This is the mount on top of a camera dolly, where the camera head or column bolts down with 3/8-16 screws. The datum is the middle of the flat roof, X along the travel.

- Under the 4 mm roof plate run two 10 mm ribs at X = ±82 mm. Each has M6 threads, 15 mm deep, at Y = ±75 mm, and the roof has 6.6 mm holes over them.
- A service panel, 135.4 x 205.4 x 3 mm (X by Y), lies on the roof in the middle. It must lift out with the mount in place.
- A pod begins at X = 108 mm.
- The roof is flat to Y = ±123 mm and then falls away at 45 degrees.

The payload is 32 kg with its centre 500 mm up. In the hardest corner it pulls sideways with 210 N. Dry use, 50 a year.

The load has to reach the ribs while the service panel stays free, which makes this a ring. I mill it from 6061-T6 plate, 190 x 265 x 14 mm, and anodise it. The 136 x 206 mm window clears the panel by 0.3 mm all round.

The long sides are 27 mm wide and lie over the ribs. Four M6 cap screws go through them into the rib threads, in counterbores 6.5 mm deep, so the heads sit below the surface that the camera head stands on. In the hardest corner the payload tips with 210 N x 0.5 m = 105 N m. Over the 150 mm between the screws that is 700 N, or 350 N for each of two screws.

The four 3/8-16 threads are also at X = ±82 mm, Y = ±37.5 mm, so the payload comes down directly over the ribs. The ends slope from 14 to 6 mm, the corners are cut off, and there are four more M6 threads near the ends.

CAD program (FreeCAD, mm):

```python
"""Central frame."""

import FreeCAD as App
import Part
from FreeCAD import Vector

RIB_X = 82
FRAME, FRAME_CORNER, FRAME_SLOPE = (190, 265, 14), 11, (17.5, 8)
RECESS = (136, 206)
FRAME_SCREW_Y, FRAME_HOLE = 75, (60, 124)
UNC_3_8 = 9.525
CLEAR = {3: 3.4, 4: 4.5, 5: 5.5, 6: 6.6, 8: 9}
CAP_HEAD = {3: 5.5, 4: 7, 5: 8.5, 6: 10}  # ISO 4762
Z = Vector(0, 0, 1)
SIDES = (1, -1)


def pad(points, way):
    """Extrudes the closed outline through points along way."""
    return Part.Face(Part.makePolygon(points + points[:1])).extrude(way)


def threaded(d, points, depth):
    """A thread right through."""
    return [Part.makeCylinder(d / 2, depth, point, -Z) for point in points]


def counterbored(m, points, depth, head_depth):
    head = CAP_HEAD[m] / 2 + 0.5
    return [
        Part.makeCylinder(head, head_depth, point, -Z).fuse(Part.makeCylinder(CLEAR[m] / 2, depth, point, -Z))
        for point in points
    ]


def lifted(points, z):
    return [Vector(x, y, z) for x, y in points]


BAYS = [(a, b) for b in SIDES for a in SIDES]
FRAME_SCREWS = [(a * RIB_X, b * FRAME_SCREW_Y) for a, b in BAYS]

x, y, height = FRAME[0] / 2, FRAME[1] / 2, FRAME[2]
half = [(x - FRAME_CORNER, -y), (x, FRAME_CORNER - y), (x, y - FRAME_CORNER), (x - FRAME_CORNER, y)]
part = pad(lifted(half + [(-a, b) for a, b in reversed(half)], 0), Z * height)

slope = [(y - FRAME_SLOPE[0], height), (y, height - FRAME_SLOPE[1]), (y, height)]
for side in SIDES:
    part = part.cut(pad([Vector(-x, side * b, c) for b, c in slope], Vector(2 * x, 0, 0)))

recess = Part.makeBox(RECESS[0], RECESS[1], height, Vector(-RECESS[0] / 2, -RECESS[1] / 2, 0))
upright = [e for e in recess.Edges if e.BoundBox.ZLength > height / 2]
part = part.cut(recess.makeFillet(4, upright))

holes = counterbored(6, lifted(FRAME_SCREWS, height), height, 6.5)
holes += threaded(6, lifted([(a * FRAME_HOLE[0], b * FRAME_HOLE[1]) for a, b in BAYS], height), height)
holes += threaded(UNC_3_8, lifted([(a * RIB_X, b * 37.5) for a, b in BAYS], height), height)  # 3/8-16 for the column or head
for hole in holes:
    part = part.cut(hole)

result = part.removeSplitter()
Part.show(result)
```
